The job: hold a small servo motor beside a reducer, so that a toothed belt can join them. One per robot, 500 a year, indoors.

Datum is the reducer's axis. The reducer's rear face is 88 mm across, with a 40 mm spigot standing 4 mm out and four M5 threads on a 74 mm circle, at 45° to the line between the two axes. The motor's front face lies in the same plane, with its body beside the reducer and its shaft pointing away from it. It has a 60 mm square flange, a 50 mm pilot 3 mm high, and four M5 clearance holes on a 70 mm circle.

The motor's axis is 100 mm away, 10° below the horizontal, but its flange stands square to the robot. The belt has 82 teeth of 5 mm pitch on pulleys of 20 and 60 teeth, and must be tightened at assembly. Its pull is 80 N at rated torque and 160 N at peak, and its middle runs 27 mm out from the plane of the two faces. Nothing may reach further than 132 mm ahead of the reducer's axis.

Both units present a face in one plane, so a flat plate joins them: 5 mm S235, laser-cut and zinc plated. The belt's pull is small and parallel to the plate, but 24.5 mm out from the plate's middle, so it also bends it. If both strands together load the motor's shaft with 320 N, twice the peak pull, the moment is 320 x 24.5 = 7840 N mm. Between the units the plate is about 76 mm wide, which gives 7840 / (76 x 5² / 6) = 25 N/mm², about a tenth of the yield strength of S235, so 5 mm is enough. The thickness also takes the 4 mm spigot and the 3 mm pilot.

The outline wraps a 44 mm radius at the reducer and a 36 mm radius toward the motor. A pad of 66 x 70 mm is added over the motor's flange. It is turned 10° against the plate, so that it stands square to the robot once the plate is tilted.

The belt is tightened by sliding the motor. Its pilot opening and its four screw holes are slots, all 3 mm long between centres and all pointing along the line of the axes. That gives 1.5 mm each way from the nominal 100 mm. The reducer's side has plain holes: 40.4 mm over the spigot and four of 5.5 mm.

The model, in FreeCAD:

```python
"""Motor plate. The origin is on the reducer's axis, and X points to the motor, which slides in slots to tighten the belt.
Reducer and motor seat on the face z = 5; the belt runs on the other side, beyond z = 0."""

import math
import FreeCAD as App
import Part
from FreeCAD import Vector


def polar(radius, angle, centre=(0, 0)):
    return Vector(centre[0] + radius * math.cos(math.radians(angle)), centre[1] + radius * math.sin(math.radians(angle)), 0)


def bearing(a, b):
    """The direction from point a to point b, in degrees."""
    return math.degrees(math.atan2(b[1] - a[1], b[0] - a[0]))


def bolt_circle(diameter, count, start=0, centre=(0, 0)):
    return [polar(diameter / 2, start + 360 * k / count, centre) for k in range(count)]


CLEAR = {3: 3.4, 4: 4.5, 5: 5.5, 6: 6.6, 8: 9, 10: 11}  # ISO 273, medium
BELT_CENTRES = 100
BELT_ANGLE = -10
MOTOR_PLATE_T, MOTOR_PLATE_PCD = 5, 74
SMALL_SERVO = dict(flange=60, pilot=50, pcd=70, screw=5, shaft=14, out=30, lengths=(78, 32, 22))


def band_face(circles):
    """The face that a band encloses round circles (x, y, r), listed anticlockwise."""
    pairs = list(zip(circles, circles[1:] + circles[:1]))
    normals = [bearing(a, b) - math.degrees(math.acos((a[2] - b[2]) / math.dist(a[:2], b[:2]))) for a, b in pairs]
    edges = []
    for (a, b), before, after in zip(pairs, normals[-1:] + normals, normals):
        middle = before + (after - before) % 360 / 2
        edges.append(Part.Arc(polar(a[2], before, a), polar(a[2], middle, a), polar(a[2], after, a)).toShape())
        edges.append(Part.LineSegment(polar(a[2], after, a), polar(b[2], after, b)).toShape())
    return Part.Face(Part.Wire(edges))


def slot(centre, travel, width):
    """A slot through the plate, along X."""
    x, y = centre[0], centre[1]
    ends = [(x - travel / 2, y, width / 2), (x + travel / 2, y, width / 2)]
    return band_face(ends).extrude(Vector(0, 0, MOTOR_PLATE_T))


MOTOR_PLATE_SCREWS = bolt_circle(MOTOR_PLATE_PCD, 4, 45)

band = band_face([(0, 0, 44), (BELT_CENTRES - 8, 0, 36)]).extrude(Vector(0, 0, MOTOR_PLATE_T))

pad = Part.makeBox(66, 70, MOTOR_PLATE_T, Vector(-33, -35, 0))
pad = pad.makeFillet(6, [e for e in pad.Edges if abs(e.Length - MOTOR_PLATE_T) < 1e-6])
pad.Placement = App.Placement(Vector(BELT_CENTRES, 0, 0), App.Rotation(Vector(0, 0, 1), -BELT_ANGLE))

plate = band.fuse(pad).removeSplitter()

holes = [slot(p, 3, CLEAR[5]) for p in bolt_circle(SMALL_SERVO["pcd"], 4, 45 - BELT_ANGLE, (BELT_CENTRES, 0))]
holes.append(slot((BELT_CENTRES, 0), 3, SMALL_SERVO["pilot"] + 0.4))
holes.append(Part.makeCylinder(20.2, MOTOR_PLATE_T))
holes += [Part.makeCylinder(CLEAR[5] / 2, MOTOR_PLATE_T, p) for p in MOTOR_PLATE_SCREWS]

result = plate.cut(holes)
Part.show(result)
```
